This bracket links the turning frame of a glass lifter to its tilting arm. Datum: the rotation axis, and the frame's floor below.

- Tilt pin: 20 mm, level, crossing the axis 55 mm above the floor. The sleeve on it is 86.8 mm long over its bushes.
- Latch bar: 16 mm, parallel to the pin at the same height, 75 mm forward.
- Spindle boss: 49 mm spigot on the axis, 56 mm rim, welded in.
- Plunger boss: 30 mm spigot, 38 mm rim, 83 mm behind the axis, welded in.
- Tilt stop bar: 87.7 mm long and 15 mm thick, 24.5 to 62 mm forward, its underside 55 mm above the floor, welded in at both ends.
- Four 22 mm slide pads, 30 mm to each side and 96 mm fore and aft, filling the 15 mm above the floor, each on an M4 screw.

It turns in a well whose walls stand 135 mm from the axis. With the pane level, 4.6 kN pulls down on the spindle boss. Upright, the latch bar takes 4.7 kN. 150 a year.

Two cheeks for the pins and a web for the bosses make a channel, so one 6 mm S235 blank is laser-cut and folded twice. The cheeks stand 88 mm apart, which leaves 0.6 mm at each end of the sleeve.

The length follows from what sits on the web. The plunger boss reaches 102 mm back and the slide pads 107 mm, so the bracket runs 108 mm each way. Its corners are then 119 mm from the axis, clear of the well at any angle.

With the pane level, the web bends over the 16 mm between the boss's rim and each cheek. Counting only a strip as long as the boss, 2.3 kN x 16 mm over 336 mm³ is 110 MPa. The latch bar presses on its holes with 24 MPa.

The cheeks are 61 mm high at the pins and drop to 30 mm at the ends. Both pairs of holes are reamed in line after welding.

The part in build123d (millimetres):

```python
"""Hub bracket.

The origin is on the rotation axis at the web's underside, 15 mm above the frame's floor; y runs forward, z up.
BRACKET_Z and TILT_Z are heights above the glass, which lies 35 mm below the floor.
"""

from math import cos, radians
from build123d import *

CLEAR = {3: 3.4, 4: 4.5, 5: 5.5, 6: 6.6, 8: 9, 10: 11}  # ISO 273 clearance holes
WELD_PLAY = 0.3  # across a cut hole into which a piece is welded
INDEX_R = 83
BOSS_PILOT = 49
BRACKET_Z, BRACKET_T, BRACKET_BEND, BRACKET_GAP, BRACKET_HALF = 50, 6, 7.5, 88, 108
BRACKET_OUT = BRACKET_GAP / 2 + BRACKET_T
CHEEK_H, CHEEK_END_H, CHEEK_FROM, CHEEK_TO, CHEEK_CORNER = 61, 30, -14, 88, 8
SLIDE_X = 30
SLIDE_Y = 96
INDEX_PILOT = 30
TILT_Z = 90
TILT_PIN_D = 20
FOOT_ANGLE = 47
LATCH_AT = 110
LATCH_Y = LATCH_AT * cos(radians(FOOT_ANGLE))
BAR_D = 16
UP = (Align.CENTER, Align.CENTER, Align.MIN)


def quartered(x, y):
    return [(x, y), (-x, y), (-x, -y), (x, -y)]


def near(sketch, *points):
    return [sketch.vertices().sort_by_distance(point)[0] for point in points]


def bent_strip(path, t, r):
    """Section of a bent sheet: it lies t thick to the left of the path, with the inside radius r at each corner."""
    points = [Vector(p) for p in path]
    ways = [(b - a).normalized() for a, b in zip(points, points[1:])]
    left = [Vector(-w.Y, w.X) for w in ways]
    shifts = [left[0], *((a + b) / (1 + a.dot(b)) for a, b in zip(left, left[1:])), left[-1]]
    far = [p + s * t for p, s in zip(points, shifts)]
    with BuildSketch() as strip:
        Polygon(*points, *far[::-1], align=None)
        for k in range(1, len(points) - 1):
            turns_left = ways[k - 1].cross(ways[k]).Z > 0
            fillet(near(strip, points[k]), r + t if turns_left else r)
            fillet(near(strip, far[k]), r if turns_left else r + t)
    return strip.sketch


def rod(d, z0, z1, mode=Mode.ADD):
    with Locations((0, 0, z0)):
        Cylinder(d / 2, z1 - z0, align=UP, mode=mode)


def bore(d, z0, z1):
    rod(d, z0, z1, Mode.SUBTRACT)


SLIDE_HOLES = quartered(SLIDE_X, SLIDE_Y)

pin = TILT_Z - BRACKET_Z
with BuildPart() as bracket:
    with BuildSketch(Plane.XZ):
        add(bent_strip([(-BRACKET_OUT, CHEEK_H), (-BRACKET_OUT, 0), (BRACKET_OUT, 0), (BRACKET_OUT, CHEEK_H)], BRACKET_T, BRACKET_BEND))
    extrude(amount=BRACKET_HALF, both=True)
    with BuildSketch(Plane.YZ) as cheek:
        Polygon((-BRACKET_HALF, 0), (BRACKET_HALF, 0), (BRACKET_HALF, CHEEK_END_H), (CHEEK_TO, CHEEK_H), (CHEEK_FROM, CHEEK_H), (-BRACKET_HALF, CHEEK_END_H), align=None)
        fillet([v for v in cheek.vertices() if v.Y > 0], CHEEK_CORNER)
        for y, d in ((0, TILT_PIN_D), (LATCH_Y, BAR_D)):
            with Locations((y, pin)):
                Circle(d / 2, mode=Mode.SUBTRACT)
    extrude(amount=BRACKET_OUT, both=True, mode=Mode.INTERSECT)
    for d, holes in ((BOSS_PILOT + WELD_PLAY, [(0, 0)]), (INDEX_PILOT + WELD_PLAY, [(0, -INDEX_R)]), (CLEAR[4], SLIDE_HOLES)):
        with Locations(*holes):
            bore(d, 0, BRACKET_T)

result = bracket.part
```
